One side of a robot's wrist is a round opening, through which a reducer is fitted. It needs a cover that keeps spray out and can be taken off for service.

- The opening's rim is a machined ring, 226 mm outside and 199 mm inside, with eight M5 threads on a 106 mm radius.
- The reducer's back ends 6 mm inside the rim's face.
- The middle of the reducer's back must be reached without taking the cover off. The way to it is closed by an M16 × 1.5 screw plug whose thread is 12 mm long.
- No drive load passes through the cover, but it moves with the wrist and may be knocked.
- IP65; 400 a year.

With no load to carry, weight and cost decide. The cover is turned from 6061-T6 bar, which needs no pattern, and its holes are drilled in a jig.

A spigot of 198.9 mm, 4 mm long, centres it in the rim with 0.1 mm of play. The flange is 226 mm across, flush with the ring, and 6 mm thick under the M5 heads. Inside the screws the cover rises in a step to a crown 196 mm across, 13 mm above the rim, so the heads stand on a ledge beside it.

The bare faces don't keep spray out. For IP65 a bead of liquid gasket is laid on the rim's face at assembly, inside the screw holes, and renewed each time the cover has been off. The screw plug must be one with its own seal.

The inside is hollowed to 184 mm, leaving a roof of 7 mm. That gives the M16 × 1.5 thread in the middle more than four turns. The plug's tip then ends 1 mm above the rim's face, 7 mm clear of the reducer. Paint matches the wrist.

CAD program (build123d, mm):

```python
"""A5 cover, on the wrist's fifth axis. z points out of the opening, and the rim's face lies at z = 140."""

import math
from collections import namedtuple
from build123d import *

STOCK = 3  # machining stock on castings
LEAD = 0.8  # lead-in chamfer
BREAK = 0.5
REGISTER = 0.1
PITCH = {3: 0.5, 4: 0.7, 5: 0.8, 6: 1, 8: 1.25, 10: 1.5, 12: 1.75, 16: 2, 20: 2.5, 24: 3}
CLEARANCE = {3: 3.4, 4: 4.5, 5: 5.5, 6: 6.6, 8: 9, 10: 11, 12: 13.5, 16: 17.5, 24: 26}
Holes = namedtuple("Holes", "name at spots d depth pitch through ream", defaults=(0, False, False))
Post = namedtuple("Post", "name at d depth outer")  # a spigot, cut from its end
Ledge = namedtuple("Ledge", "name at d outer height")  # the back of a flange, cut from its other side
Groove = namedtuple("Groove", "name at d width")  # in a bore, below the plane
Flat = namedtuple("Flat", "name at width height above radius", defaults=(STOCK + 3, 10))
Notch = namedtuple("Notch", "name at length depth", defaults=(2,))  # a V of 90 degrees along the plane's x axis
Mouths = namedtuple("Mouths", "name at spots d")  # of holes, countersunk to break their edges
ONE = [(0, 0)]


def top(z, x=0, y=0):
    return Plane((x, y, z), x_dir=(1, 0, 0), z_dir=(0, 0, 1))


def front(x, y=0, z=0):
    return Plane((x, y, z), x_dir=(0, 1, 0), z_dir=(1, 0, 0))


def polar(r, angle):
    return r * math.cos(math.radians(angle)), r * math.sin(math.radians(angle))


def ring(r, count, start=None):
    """Evenly spaced places; they straddle the x axis unless start is given."""
    return [polar(r, (180 / count if start is None else start) + 360 * k / count) for k in range(count)]


def tapped(name, at, spots, size, depth, pitch=None, through=False):
    return Holes(name, at, spots, size, depth, pitch or PITCH[size], through)


def cleared(name, at, spots, size, depth):
    return Holes(name, at, spots, CLEARANCE[size], depth, through=True)


def pilot_d(holes):
    return round(holes.d - holes.pitch + 0.001, 1)


def drill_depth(holes):
    return holes.depth + (0 if holes.through else 3 * holes.pitch)


def face_of(points, radius=0):
    """A closed outline; a point's third number is its own corner radius."""
    face = Face(Wire.make_polygon([p[:2] for p in points]))
    for p in points:
        if r := p[2] if len(p) > 2 else radius:
            face = face.fillet_2d(r, [min(face.vertices(), key=lambda v: math.dist((v.X, v.Y), p[:2]))])
    return face if face.normal_at().Z > 0 else -face


def oblong(width, height, radius=0, x=0, y=0):
    return face_of([(x + u * width / 2, y + v * height / 2) for u, v in ((1, 1), (-1, 1), (-1, -1), (1, -1))], radius)


def spun(profile, at=Plane.XY):
    """A half section of (radius, height) points, turned about the plane's normal."""
    return Solid.revolve(face_of(profile).moved(Plane.XZ.location), 360, Axis.Z).moved(at.location)


def turn(profile, at=Plane.XY, mode=Mode.ADD):
    revolve(face_of(profile).moved(at.location * Plane.XZ.location), Axis(at.origin, at.z_dir), mode=mode)


def hole_section(h):
    if h.through:
        return [(0, 0.5), (h.d / 2, 0.5), (h.d / 2, -h.depth - 0.5), (0, -h.depth - 0.5)]
    r, deep = pilot_d(h) / 2 if h.pitch else h.d / 2, drill_depth(h)
    thread = [(h.d / 2, -h.depth), (r, -h.depth)] if h.pitch else []
    return [(0, 0.5), (h.d / 2, 0.5), *thread, (r, -deep), (0, -deep - r * math.tan(math.radians(31)))]


def led_in(s, k):
    """The first bore of a seat has a lead-in, and so has each one under a wide shoulder."""
    return s.lead > 0 and (k == 1 or k > 1 and s.steps[k - 1][0] - s.steps[k][0] > 14)


def seat_section(s):
    points, level = [(0, s.above)], s.above
    for k, (d, depth) in enumerate(s.steps):
        points += [(d / 2 + s.lead, level), (d / 2, level - s.lead)] if led_in(s, k) else [(d / 2, level)]
        level = -depth
        points.append((d / 2, level))
    return [p for p, q in zip(points, points[1:] + [(0, level)]) if math.dist(p, q) > 1e-6] + [(0, level)]


def cutters(f):
    if isinstance(f, Flat):
        return [Solid.extrude(oblong(f.width, f.height, f.radius), (0, 0, f.above)).moved(f.at.location)]
    if isinstance(f, Notch):
        return [Solid.extrude(face_of([(0, -f.depth), (f.depth + 1, 1), (-f.depth - 1, 1)]).moved(front(-f.length / 2).location), (f.length, 0, 0)).moved(f.at.location)]
    if isinstance(f, Post):
        return [spun([(f.d / 2 - LEAD - 1, 1), (f.d / 2, -LEAD), (f.d / 2, -f.depth), (f.outer / 2, -f.depth), (f.outer / 2, 1)], f.at)]
    if isinstance(f, Groove):
        return [spun([(0, 0), (f.d / 2, 0), (f.d / 2, -f.width), (0, -f.width)], f.at)]
    if isinstance(f, Ledge):
        return [spun([(f.d / 2, 0), (f.outer / 2, 0), (f.outer / 2, f.height), (f.d / 2, f.height)], f.at)]
    if isinstance(f, Mouths):
        tool = spun([(0, 1), (f.d / 2 + BREAK + 1, 1), (f.d / 2 - 1, -BREAK - 1), (0, -BREAK - 1)])
    else:
        tool = spun(hole_section(f) if isinstance(f, Holes) else seat_section(f))
    return [tool.moved(f.at.location * Pos(x, y)) for x, y in f.spots]


def machine(*features):
    """Cuts the faces and seats, then the holes."""
    for drilled in (False, True):
        if tools := [tool for f in features if isinstance(f, Holes) == drilled for tool in cutters(f)]:
            add(tools, mode=Mode.SUBTRACT)


PLUG_THREAD, PLUG_DEPTH = (16, 1.5), 15  # screw plug DIN 908, and the depth of a blind thread for it
CORD_GROOVE = (3.3, 1.9)
SHAFT_GROOVE = (16.2, 1.1)
IDLER_GROOVE = (37, 1.6)
RING_R, RING_Y = 113, 140
A5_COVER_SPOTS = ring(106, 8)


def plug_hole(name, at, wall=None):
    return tapped(name, at, ONE, PLUG_THREAD[0], wall or PLUG_DEPTH, PLUG_THREAD[1], bool(wall))


Round = namedtuple("Round", "outer inner edge", defaults=(None, 0.5))


def contour(steps, edge, sign):
    """The (radius, z) outline of a stepped shaft (sign 1) or bore (sign -1), with its free edges broken."""
    z, points = steps[0], []
    sizes, ends = [d for d, _ in steps[1:]], [steps[0], *(end for _, end in steps[1:])]
    edges = [{CORD_GROOVE[0]: 0.2, SHAFT_GROOVE[1]: 0, IDLER_GROOVE[1]: 0}.get(round(b - a, 2), edge) for a, b in zip(ends, ends[1:])]  # grooves for rings keep their edges
    for k, (d, end) in enumerate(steps[1:]):
        r = d / 2
        first, last = ((min(edges[j], abs(d - sizes[j]) / 2) * (sign * (d - sizes[j]) > 0.2) if 0 <= j < len(sizes) else edge) * (d > 0) for j in (k - 1, k + 1))
        points += [(r - sign * first, z), (r, z + first), (r, end - last), (r - sign * last, end)]
        z = end
    return [p for p, q in zip(points, [None, *points]) if q is None or math.dist(p, q) > 1e-6]


def half_section(shape):
    outer = contour(shape.outer, shape.edge, 1)
    inner = contour(shape.inner, shape.edge, -1) if shape.inner else [(0, outer[0][1]), (0, outer[-1][1])]
    return outer + inner[::-1]


A5_COVER = Round([RING_Y - 4, (199 - REGISTER, RING_Y), (2 * RING_R, RING_Y + 6), (196, RING_Y + 13)], [RING_Y - 4, (184, RING_Y + 6), (0, RING_Y + 13)], 2)
A5_COVER_CUTS = [cleared("cover screws", top(RING_Y + 6), A5_COVER_SPOTS, 5, 6), plug_hole("way to the reducer's own plug", top(RING_Y + 13), 7)]

with BuildPart() as cover:
    turn(half_section(A5_COVER))
    machine(*A5_COVER_CUTS)

result = cover.part
```
